The outer joint of a prosthetic finger needs a bearing. The inner segment lies in the middle, and the fingertip's fork straddles it with a steel axle. Steel links run in the gap on each side.

From the joint's mid-plane:
- inner segment: aluminium, 5.8 mm to each side, bored 5.6 mm through
- fork cheeks: inner faces at 7.15 mm to each side
- axle: 3.96 mm, stainless, clamped between the cheeks

The joint swings through 86 degrees at about 80 degrees a second. It bears up to 240 N across the axle. The fork must not rub on the inner segment or close in on the links, and side play should stay near 0.2 mm in all. It gets grease at assembly only. We need 800 a year.

Two short flanged bushes would do, but one long tube is a single part and gives an unbroken bore. It also solves the side thrust. At 14.1 mm long it stands out 1.25 mm from each face of the inner segment and leaves 0.1 mm to each cheek. The fork then rubs on bronze, and the gap for the links stays open.

The bore is 4.0 mm, for 0.04 of play on the axle. Over 14.1 mm, 240 N presses with 240/(4 x 14.1) = 4.3 MPa, which is little for greased phosphor bronze, so wear will be slow. The outside is 5.63 mm, a press fit of 0.03 that keeps the tube from turning in the aluminium. One end has a short taper to start it in the hole. It is turned from bar and parted off, and then only tumbled. Pressing it in closes the bore by about 0.015 mm, which would leave only 0.025 of play, so a 4.0 mm reamer must go through once the tube is in place.

The part in CadQuery (millimetres):

```python
"""Middle bush. Stands out of the inner segment on both sides, and takes the fork's side thrust."""

import cadquery as cq

TIGHT = 0.03
LEAD_IN = 0.3
TIP_IN = 7.15
AXLE_D = 4
MIDDLE_BUSH_D = 5.6
MIDDLE_BUSH_HALF = TIP_IN - 0.1

MIDDLE_BUSH_R = (MIDDLE_BUSH_D + TIGHT) / 2
MIDDLE_BUSH = [
    (AXLE_D / 2, MIDDLE_BUSH_HALF),
    (MIDDLE_BUSH_R - LEAD_IN / 2, MIDDLE_BUSH_HALF),
    (MIDDLE_BUSH_R, MIDDLE_BUSH_HALF - LEAD_IN),
    (MIDDLE_BUSH_R, -MIDDLE_BUSH_HALF),
    (AXLE_D / 2, -MIDDLE_BUSH_HALF),
]

bush = cq.Workplane("XZ").polyline(MIDDLE_BUSH).close().revolve(360, (0, 0, 0), (0, 1, 0))

result = bush
```
